This lever adds two control motions in the rotor head of a model helicopter and passes the sum to a blade.

Datum: the lever's pivot axis, and the flat cheek of the hub beside it (height 0, outward positive).

- Pivot: M2 screw, two bearings 2 x 5 x 1.5 mm with a 0.5 mm shim between their inner rings. The stack fills heights -0.7 to 2.8 mm.
- Input rod: ball centre 22 mm to one side, at height -2.5 mm.
- Output link: ball centre 12 mm to the opposite side, at height 5.6 mm.
- Balls sit on M2 studs, 2.8 mm from shoulder to centre, with 2.5 mm of thread.
- Under the input side lies the hub's cheek. Its edge comes within 3.7 mm of the pivot axis.
- Swings 28 degrees each way. Input force up to 17 N.
- Turns with the rotor at 2,600 rpm, so mass counts. Make 10,000 a year.

The two stud shoulders fix a flat plate from height 0.3 to 2.8 mm, so the lever is 2.5 mm thick and clears the cheek by 0.3 mm. The bearing stack is 3.5 mm tall. It therefore sits in a round nose that drops 1 mm below the plate. At 6.4 mm across, the nose passes the hub's edge by 0.5 mm.

Each bearing has its own seat, with a 0.5 mm rib between that matches the shim. This spaces the outer rings as the shim spaces the inner ones.

Both stud holes are tapped M2 through the plate. The arms are 4.6 mm wide. A 2.5 mm slot lightens the long arm and leaves two rails of 1.05 mm. Under 17 N these see about 130 MPa from bending in the plate's plane, mostly each rail's own. The input ball's centre also lies 4.05 mm off the plate's mid-plane, so the rod twists the arm by 69 N mm. If the rails take that wholly by bending in opposite directions, it adds about 93 MPa. That makes about 225 MPa in all; 6061-T6 yields near 275.

Milling places the close bearing seats and both stud holes accurately to each other. Anodising follows.

CAD program (CadQuery, mm):

```python
"""Mixing lever. The pivot is the z axis, with z outward; z = 0 is the plate's inner face, at height 0.3 mm. The input arm points to -x."""

import cadquery as cq

SLIP = 0.03
LEAD_IN = 0.3  # the chamfer at the mouth of a seat
PIVOT_BEARING = (2, 5, 1.5)
LEVER_T, LEVER_W, LEVER_BOSS, LEVER_NOSE = 2.5, 4.6, 7.6, 6.4  # the plate's thickness, the arms' width, and the diameters of boss and nose
PIVOT_RIB, LEVER_BORE = 0.5, 4.3  # the lever turns on two bearings, with a rib and a shim between them
PIVOT_PAIR = 2 * PIVOT_BEARING[2] + PIVOT_RIB
LEVER_LONG = 22
LEVER_SHORT = 12


def lozenge(start, end, d):
    """A slot along x, through the plate's thickness, with its end centres at start and end."""
    return cq.Workplane("XY").center((start + end) / 2, 0).slot2D(end - start + d, d).extrude(LEVER_T)


PIVOT_SEAT = PIVOT_BEARING[1] + SLIP


def pivot_bore(low):
    """The bore from z = low upward, with a seat and its lead-in at each end."""
    high = low + PIVOT_PAIR
    depth = PIVOT_BEARING[2]
    seat, bore = PIVOT_SEAT / 2, LEVER_BORE / 2
    return (
        cq.Workplane("XZ")
        .polyline([
            (0, low),
            (seat + LEAD_IN, low),
            (seat, low + LEAD_IN),
            (seat, low + depth),
            (bore, low + depth),
            (bore, high - depth),
            (seat, high - depth),
            (seat, high - LEAD_IN),
            (seat + LEAD_IN, high),
            (0, high),
        ])
        .close()
        .revolve(360, (0, 0), (0, 1))
    )


def lever_blank(left, right, low):
    """A flat lever with a nose about the origin, which holds a pair of bearings from z = low upward."""
    boss = cq.Workplane("XY").circle(LEVER_BOSS / 2).extrude(LEVER_T)
    nose = cq.Workplane("XY", origin=(0, 0, low)).circle(LEVER_NOSE / 2).extrude(PIVOT_PAIR)
    return (
        lozenge(-left, right, LEVER_W)
        .union(boss)
        .edges("|Z")
        .filter(lambda edge: abs(edge.Center().x) < LEVER_BOSS / 2)
        .fillet(3)
        .union(nose)
        .cut(pivot_bore(low))
    )


pin_holes = cq.Workplane("XY").pushPoints([(-LEVER_LONG, 0), (LEVER_SHORT, 0)]).circle(1).extrude(LEVER_T)

result = (
    lever_blank(LEVER_LONG, LEVER_SHORT, LEVER_T - PIVOT_PAIR)
    .cut(pin_holes)
    .cut(lozenge(-17, -6.5, 2.5))
)
```
